On a toy car that becomes a robot, the nose folds up and back over the hood, and this visible panel joins the two across their seam. It turns on two parallel 2 mm steel pins 12.9 mm apart, each held at both ends in the cheeks of a slot 13.6 mm wide; measured level in the closed car, where the line from the nose's pin to the hood's pin climbs at 18°, the nose's slot is open to 4.2 mm before the first pin and the hood's to 6.7 mm past the second. Up to 134° of turn at the hood and 95° at the nose must stay where a child leaves them, with about 0.17 N·m; with the car closed, a stop under the link stands 3.1 mm below the pins' line and, measured along that line, 1.1 to 2.8 mm from the nose's pin. We need 100,000 a year, and our tools pull only in straight lines.

Both hinges must brake themselves, so the friction is built into the link's holes and no extra piece is needed. The link is moulded in ABS, in its own colour, and parted on the line of the pins, but for its end at the nose. That face leans out by another 0.12 mm up to 1.2 mm above the line, so there the parting must climb to that height, or the upper half of the mould would catch.

One slide forms both holes from the same side. A straight core can only get thinner toward its tip, so the tight land, 2.4 mm long and 0.08 mm under the pin's size, lies at the far end. The rest of each hole is 0.12 mm over.

The link is 13.4 mm wide, which leaves 0.1 mm a side in the slots. Its underside lies 3 mm below the pins and meets the stop on solid plastic beside the nose's pin. Between the pins it is hollowed from below to a roof of 1.7 mm or more. Three sunk fields, 0.5 mm deep, leave ribs across the top.

CAD program (CadQuery, mm):

```python
"""Nose link."""

from math import hypot, radians, tan
import cadquery as cq

WALL = 1.8
DRAFT = 1
SMALL_PIN_D = 2
FAST, TIGHT = 0.12, 0.08  # the hole's clear length is so much over the pin's diameter, and its land so much under; the pin's round nose irons the land to size
NOSE_LAND = 2.4
NOSE_PIN = (25.5, 27.5)
LINK_PIN = (37.8, 31.5)
LINK_HALF = 6.7
LINK_L = hypot(LINK_PIN[0] - NOSE_PIN[0], LINK_PIN[1] - NOSE_PIN[1])


def rect(level, u0, u1, v0, v1, radius):
    """A rectangle with round corners, ready to extrude from that level."""
    outline = cq.Sketch().rect(u1 - u0, v1 - v0).vertices().fillet(radius)
    return cq.Workplane("XY", origin=((u0 + u1) / 2, (v0 + v1) / 2, level)).placeSketch(outline)


def land_hole(diameter, land):
    """The hole that turns on a pin: clear of it, but for a tight land at the end."""
    clear, tight = (diameter + FAST) / 2, (diameter - TIGHT) / 2
    mouth, lead = LINK_HALF + 0.01, 0.25
    step = -LINK_HALF + land
    return (
        cq.Workplane("XY")
        .polyline([
            (0, -LINK_HALF - 1),
            (tight, -LINK_HALF - 1),
            (tight, step),
            (clear, step + 0.2),
            (clear, mouth - lead / tan(radians(30))),
            (clear + lead, mouth),
            (0, mouth),
        ])
        .close()
        .revolve(360, (0, 0, 0), (0, 1, 0))
    )


def make_nose_link():
    """The ribbed yellow panel: its origin is the nose's pin, and the hood's pin lies on +x."""
    corners = [(-2.9, -3, 2.9), (-3.6, 3.2, 2), (LINK_L + 4.7, 3.2, 0.8), (LINK_L + 4.7, 0, 0), (LINK_L + 2, -3, 2)]
    side = cq.Workplane("XZ", origin=(0, 8, 0)).polyline([(u, v) for u, v, _ in corners]).close().extrude(16)
    for u, v, radius in corners:
        if radius:
            side = side.edges(cq.selectors.NearestToPointSelector((u, 0, v))).fillet(radius)

    panel = (-3.7, LINK_L + 4.8, -LINK_HALF, LINK_HALF, 1.2)
    link = (
        rect(0, *panel).extrude(4, taper=DRAFT)
        .union(rect(0, *panel).extrude(-4, taper=DRAFT))
        .intersect(side)
    )
    link = link.cut(
        rect(-4, 2.6, LINK_L - 2.6, -LINK_HALF + WALL, LINK_HALF - WALL, 0.5).extrude(5, taper=DRAFT)
    )

    # the grooves between the ribs have their nominal size at the top face, z = 3.2
    grow = (4 - 3.2) * tan(radians(15))
    for u0, u1, radius in [(-1.4, 2.2, 0.5), (3.2, 6.8, 0.5), (7.8, LINK_L + 3.2, 1)]:
        groove = rect(4, u0 - grow, u1 + grow, -5.3 - grow, 5.3 + grow, radius + grow)
        link = link.cut(groove.extrude(2.7 - 4, taper=15))

    for u in (0, LINK_L):
        link = link.cut(land_hole(SMALL_PIN_D, NOSE_LAND).translate((u, 0, 0)))
    return link


result = make_nose_link()
```
